Six of these hang in a centrifuge's rotor, each holding one tube, and swing up level at 4,000 rpm. Measure along the bucket from its swing axis, which lies 43 mm from the rotor's axis; the places are 60° apart.

- Tube: 15 ml conical, 16.9 across, 120 long over a 22 mm cap. Level, neighbouring caps must not touch.
- Or a sleeve 17.1 across, whose 24.6 collar rests 7 above the axis.
- Chamber wall: 106 from the axis when level; keep 5 clear.
- Rotor: a window 28.2 clear. Beyond each side, out to 17.8 from the middle, lies an open seat of radius 5.55.
- At rest it leans at 45° on a sill 12.3 from its centreline, 14.6 to 18 below the axis.
- Pull at speed: about 650 N.
- Lifted out and washed by hand.
- 18,000 a year.

Two limits fix the depth. Caps touch if they stand more than 24 mm above the swing axis, and the wall limits the other end. A floor 98.2 below the axis puts the cap's top at 21.8. With 2 mm of floor the bucket ends at 100.2, 5.8 from the wall.

At 18,000 a year, moulding in glass-filled nylon gives light, stiff buckets; extra mass would only add to the pull.

The 11 mm trunnions reach 17.5 from the middle. Each takes 325 N on an arm of about 2.4 mm, nominally 6 MPa. The root's peak is higher, so it has a 1.2 radius and stands on a cheek that spreads the load. The trunnions are cored to avoid sinks.

Six ribs hold the tube at 17.2 to 17.5, easier to keep true than a full bore. A collar 24.6 across lies on the sill and carries the sleeve at its mouth.

CAD program (FreeCAD, mm):

```python
"""Bucket."""

import math

import FreeCAD as App
import Part
from FreeCAD import Vector

WINDOW_R = 14.5
PIVOT_R = 43
TRUNNION_R = 5.5
SPIN_R = 140
COLLAR_R = 12.3
BUCKET_MOUTH = 7
BUCKET_FLOOR = PIVOT_R - SPIN_R - 1.2  # the caps of 15 ml tubes clear each other when swung out


def outline(points):
    """A face through corners."""
    return Part.Face(Part.makePolygon(points + points[:1]))


def section(points, y, inset):
    """A wire through corners (x, z) at y, its sides moved inwards by inset."""
    corners = [Vector(x, y, z) for x, z in points]
    moved = []
    for i, corner in enumerate(corners):
        before = (corner - corners[i - 1]).normalize()
        after = (corners[(i + 1) % len(corners)] - corner).normalize()
        inwards = Vector(0, -1, 0).cross(before + after)
        moved.append(corner + inwards * (inset / (1 + before.dot(after))))
    return Part.makePolygon(moved + moved[:1])


def turned(points):
    return outline([Vector(r, 0, z) for r, z in points]).revolve(Vector(0, 0, 0), Vector(0, 0, 1), 360)


def wedge(middle, half0, z0, half1, z1):
    """Corners of a drafted rib's or slot's section."""
    return [(middle - half0, z0), (middle + half0, z0), (middle + half1, z1), (middle - half1, z1)]


tip, cheek = BUCKET_FLOOR, WINDOW_R - 1

sides = [(-7.7, BUCKET_MOUTH), (-7.7, -6), (-2.5, -30), (2.5, -30), (7.7, -6), (7.7, BUCKET_MOUTH)]
taper = cheek * math.tan(math.radians(2))
p = Part.makeLoft([section(sides, -cheek, taper), section(sides, 0, 0), section(sides, cheek, taper)], True, True)
keep = outline([Vector(-9, y, z) for y, z in wedge(0, cheek - 3.2, -31, cheek + 2.4, BUCKET_MOUTH)])
p = p.common(keep.extrude(Vector(18, 0, 0)))

# cored trunnions with rounded roots, on cheeks that spread their load
length = 2 * WINDOW_R + 6
trunnions = Part.makeCylinder(TRUNNION_R, length, Vector(0, 0, -length / 2))
trunnions = trunnions.rotated(Vector(0, 0, 0), Vector(1, 0, 0), 90)
p = p.fuse(trunnions).removeSplitter()
roots = [e for e in p.Edges if type(e.Curve) is Part.Circle and abs(e.CenterOfMass.y) < WINDOW_R]
p = p.makeFillet(1.2, roots)
for s in (-1, 1):
    p = p.cut(Part.makeCone(3.7 / 2, 4 / 2, WINDOW_R + 3 - (cheek - 1), Vector(0, s * (cheek - 1), 0), Vector(0, s, 0)))

body = turned([(0, tip - 2), (4.2, tip - 2), (10.7, tip + 21.5), (11.1, -32), (COLLAR_R, -31), (COLLAR_R, BUCKET_MOUTH - 1), (COLLAR_R - 1, BUCKET_MOUTH), (0, BUCKET_MOUTH)])
body = body.makeFillet(1.5, [e for e in body.Edges if type(e.Curve) is Part.Circle and e.CenterOfMass.z < tip - 1])
p = p.fuse(body).removeSplitter()
p = p.cut(turned([(0, tip), (2.5, tip), (8.7, tip + 22), (9.4, BUCKET_MOUTH - 0.5), (9.9, BUCKET_MOUTH), (0, BUCKET_MOUTH)]))

rib = outline([Vector(x, -0.8, z) for x, z in [(8.6, tip + 21), (8.75, BUCKET_MOUTH - 3), (9.6, BUCKET_MOUTH - 1), (9.6, tip + 21)]])
rib = rib.extrude(Vector(0, 1.6, 0))
ribs = [rib.rotated(Vector(0, 0, 0), Vector(0, 0, 1), 30 + 60 * i) for i in range(6)]
p = p.multiFuse(ribs).removeSplitter()

result = p
Part.show(result)
```
